Snow and scrap collect on the upper roller track of an outdoor axis. Something at each end of the carriage has to push them off before the rollers arrive. Four per axis, 800 a year, for left and right alike.

All sizes are in the cross-section: y from the beam's middle, z from its underside.

The beam has a ledge at z = 65.5 and an upright rib from y = 14 to 24, up to z = 84, its outer top edge rounded to 2.5 mm. The track lies in a slot in the rib's outer wall, 11.6 mm wide at the mouth and centred on z = 73.5; the track's face is 1.2 mm below the wall. The carriage's end face offers two M2.5 threads at z = 88.5, y = 29.5 and 53.5; its top is at z = 94 and its side at y = 69. Buffers strike there, so stay under 2 mm thick.

Speed is up to 6.25 m/s, and the part must not drag.

At 6.25 m/s a rubbing lip would wear and take drive force, so this plate follows the beam's outline at a distance and only pushes. It is laser-cut from 1.5 mm 316 sheet: stiff enough for packed snow, rustproof, and without a tool to pay for. It is flat, so turning it over gives the other hand.

The edge keeps 0.8 mm from the ledge, the rib's wall and its top. At the track a tongue 10.6 mm wide reaches 0.7 mm into the slot. It stays 0.5 mm from the track and from both sides of the slot, so it pushes snow and coarse scrap off the surface the rollers use without touching it. What lies thinner than 0.5 mm stays, and the rollers run over it.

The plate spans y = 19 to 61.5 and ends at z = 92.5, below the carriage's top. It also covers part of the rib's top. Two 2.9 mm holes take the M2.5 screws, with 0.4 mm of play to centre the tongue before tightening.

CAD program (OpenSCAD, mm):

```openscad
// Wiper, drawn flat: X is the cross-section's y, Y is its z, and the sheet's thickness runs along Z.

$fn = 96;

CLEAR = 2.9;  // clearance hole for an M2.5 screw
LEDGE_Z1 = 65.5;
RIB_Y1 = 24;
RIB_Z = 84;
RIB_R_OUT = 2.5;
EDGE_R = 1;
STRIP_MOUTH = 11.6;
STRIP_LIP = 1;
STRIP_PLAY = 0.2;
TRACK_DEPTH = STRIP_LIP + STRIP_PLAY;
CAR_TOP = 94;
CAR_T = 11;
WIPER_T = 1.5;
WIPER_GAP = 0.8;
TONGUE_GAP = 0.5;
WIPER_Y0 = 19;
WIPER_Y1 = 61.5;
WIPER_Z = 92.5;
WIPER_TOP_SCREWS = [[29.5, 88.5], [53.5, 88.5]];
ROLLER_W = 10;
RECESS_DEPTH = 4.5;
SPACER_T = 4.5;
LAND = CAR_T - RECESS_DEPTH;
TOP_SEAT = CAR_TOP - RECESS_DEPTH;
BEARING_END = LAND + SPACER_T + ROLLER_W;
TRACK_Z = TOP_SEAT - BEARING_END + ROLLER_W / 2;
eps = 0.01;

// The wiper's tongue that reaches into a strip's slot.
module tongue() {
    half = STRIP_MOUTH / 2 - TONGUE_GAP;
    root = RIB_Y1 + WIPER_GAP;
    tip = RIB_Y1 - (TRACK_DEPTH - TONGUE_GAP);
    translate([tip, TRACK_Z - half])
        square([root - tip + eps, 2 * half]);
}

// The blade: outer corners rounded by EDGE_R, the inner corner by RIB_R_OUT.
module blade() {
    offset(r = EDGE_R)
        offset(r = -EDGE_R - RIB_R_OUT)
            offset(delta = RIB_R_OUT)
                polygon([
                    [WIPER_Y0, WIPER_Z],
                    [WIPER_Y1, WIPER_Z],
                    [WIPER_Y1, LEDGE_Z1 + WIPER_GAP],
                    [RIB_Y1 + WIPER_GAP, LEDGE_Z1 + WIPER_GAP],
                    [RIB_Y1 + WIPER_GAP, RIB_Z + WIPER_GAP],
                    [WIPER_Y0, RIB_Z + WIPER_GAP]
                ]);
}

module wiper() {
    linear_extrude(height = WIPER_T)
        difference() {
            union() {
                blade();
                tongue();
            }
            for (p = WIPER_TOP_SCREWS)
                translate(p)
                    circle(d = CLEAR);
        }
}

wiper();
```
